Tools bolt to this plate, and it rides on a stage's slider. Datum: middle of its underside, y along the travel.

- Slider: a raised pad 50 by 35, corners R4, 5.5 high, with M3 threads at x ±20, y ±13.
- Dust band: 26 wide, passes lengthwise between slider and plate and arches up to 5.9.
- Tool: four M5 at ±20, ±30; 4 mm dowels at ±20, ±22.5; face 9 up.
- End caps: on the faces at y ±40, M2.5 at x ±26.5, 4 up.
- Sensor flag: on the face at x 32, M2.5 at y ±5.5, 5.3 up.

At rest 15 kg may hang 220 to the side, which is 32 N m. The drive can push 1,070 N lengthwise. Fixed covers lie 1 below the underside. We make 200 a year.

The drive's 1,070 N should not hang on four small screws, so the plate sits over the slider's pad. A pocket of 50.06 by 35.06, with R3.5 corners that clear the pad's R4, takes the push on its walls with 0.06 of play. The screws then only hold the plate down. At 32 N m it tips about the pad's edge, 45 from the far pair: 32,000 / 45 / 2 = 360 N each.

A way 29 wide and 7 deep runs the whole length for the band, 1.1 above its arch. That leaves a 2 mm roof. Tool threads and dowel holes stand beside the way and beyond the pocket, where the plate has its full 9.

The M5 threads go right through, so tool screws must go in no deeper than the plate's 9 or they reach the covers. The plate is milled from 6061 in two set-ups; the edge holes are drilled in a jig.

The model, in build123d:

```python
"""Table. Origin: middle of its underside."""

from build123d import *

AXIS_Z = 32  # the stage's drive axis, above the stage's mounting face
PITCH = {2: 0.4, 2.5: 0.45, 3: 0.5, 4: 0.7, 5: 0.8, 6: 1}
TAP_DRILL = {2: 1.6, 2.5: 2.05, 3: 2.5, 4: 3.3, 5: 4.2, 6: 5}
CLEARANCE = {2: 2.4, 2.5: 2.9, 3: 3.4, 4: 4.5, 5: 5.5}
RUN_OUT = 2  # pitches drilled past the thread of a blind hole
SUNK_HEAD = 6.72
WING_W = 50
WING_L = 35
WING_PLAY = 0.06
WING_UNDER = 19
WING_TOP = 24.5
WAY_W = 29
TABLE_W, TABLE_L, TABLE_T, TABLE_EDGE = 64, 80, 9, 0.5
TABLE_Z = AXIS_Z + WING_UNDER  # its underside
TABLE_POCKET, POCKET_R = WING_TOP - WING_UNDER, 3.5
WAY_DEEP = 7  # the roof stands 1.1 over the strip's arch
ROW_X, TABLE_SCREW_Y, TOOL_PIN_Y, TOOL_HOLE_Y = 20, 13, 22.5, 30
TOOL_PIN_D, TOOL_PIN_DEEP = 4, 5  # H7, for the tool's dowels
END_SCREW_X = 26.5
END_SCREW_Z = 4
END_THREAD = 6
FLAG_SCREW_Y = 5.5
FLAG_SCREW_Z = 56.3
FLAG_THREAD = 4.7
UP = (0, 0, 1)
RIGHT = (1, 0, 0)
ON = (Align.CENTER, Align.CENTER, Align.MIN)
UNDER = (Align.CENTER, Align.CENTER, Align.MAX)


def rectangle(u0, u1, v0, v1, radius=0):
    return [(u0, v0, radius), (u1, v0, radius), (u1, v1, radius), (u0, v1, radius)]


def outline(corners, plane=Plane.XY):
    """A sketch through corners (u, v, radius)."""
    with BuildSketch(plane) as sketch:
        Polygon(*[corner[:2] for corner in corners], align=None)
        for u, v, radius in corners:
            if radius:
                fillet(sketch.vertices().sort_by_distance((u, v, 0))[0], radius)
    return sketch.sketch


def facing(way, *points):
    """Places at the points, with z pointing that way, out of the work."""
    return [Plane(origin=point, z_dir=way).location for point in points]


def mirrored(x, y, z):
    return [(x, y, z), (-x, y, z)]


def hole(diameter, deep, lead_in=0):
    Cylinder(diameter / 2, deep, align=UNDER, mode=Mode.SUBTRACT)
    if lead_in:
        Cone(diameter / 2, diameter / 2 + lead_in, lead_in, align=UNDER, mode=Mode.SUBTRACT)


def tapped(size, deep):
    """A blind thread with its drilled run-out."""
    hole(size, deep)
    hole(TAP_DRILL[size], deep + RUN_OUT * PITCH[size])


def reamed(diameter, deep):
    """A blind H7 hole with room for the reamer's lead."""
    hole(diameter, deep)
    hole(round(diameter - 0.2, 1), deep + 0.8)


def countersunk(deep):
    hole(CLEARANCE[3], deep, (SUNK_HEAD - CLEARANCE[3]) / 2)


TABLE_OUTLINE = rectangle(-TABLE_W / 2, TABLE_W / 2, -TABLE_L / 2, TABLE_L / 2, 1)
WING_POCKET = rectangle(-(WING_W + WING_PLAY) / 2, (WING_W + WING_PLAY) / 2, -(WING_L + WING_PLAY) / 2, (WING_L + WING_PLAY) / 2, POCKET_R)

with BuildPart() as table:
    extrude(outline(TABLE_OUTLINE), TABLE_T, dir=UP)
    chamfer(table.edges().group_by(Axis.Z)[-1], TABLE_EDGE)
    extrude(outline(WING_POCKET), TABLE_POCKET, dir=UP, mode=Mode.SUBTRACT)
    Box(WAY_W, TABLE_L, WAY_DEEP, align=ON, mode=Mode.SUBTRACT)
    with Locations((0, 0, TABLE_T)):
        with GridLocations(2 * ROW_X, 2 * TABLE_SCREW_Y, 2, 2):
            countersunk(TABLE_T)
        with GridLocations(2 * ROW_X, 2 * TOOL_PIN_Y, 2, 2):
            reamed(TOOL_PIN_D, TOOL_PIN_DEEP)
        with GridLocations(2 * ROW_X, 2 * TOOL_HOLE_Y, 2, 2):
            hole(5, TABLE_T)  # M5, for the tool, whose screws go in no deeper than the table
    for end in (1, -1):
        with Locations(*facing((0, end, 0), *mirrored(END_SCREW_X, end * TABLE_L / 2, END_SCREW_Z))):
            tapped(2.5, END_THREAD)
    with Locations(*facing(RIGHT, *[(TABLE_W / 2, y, FLAG_SCREW_Z - TABLE_Z) for y in (-FLAG_SCREW_Y, FLAG_SCREW_Y)])):
        tapped(2.5, FLAG_THREAD)

result = table.part
```
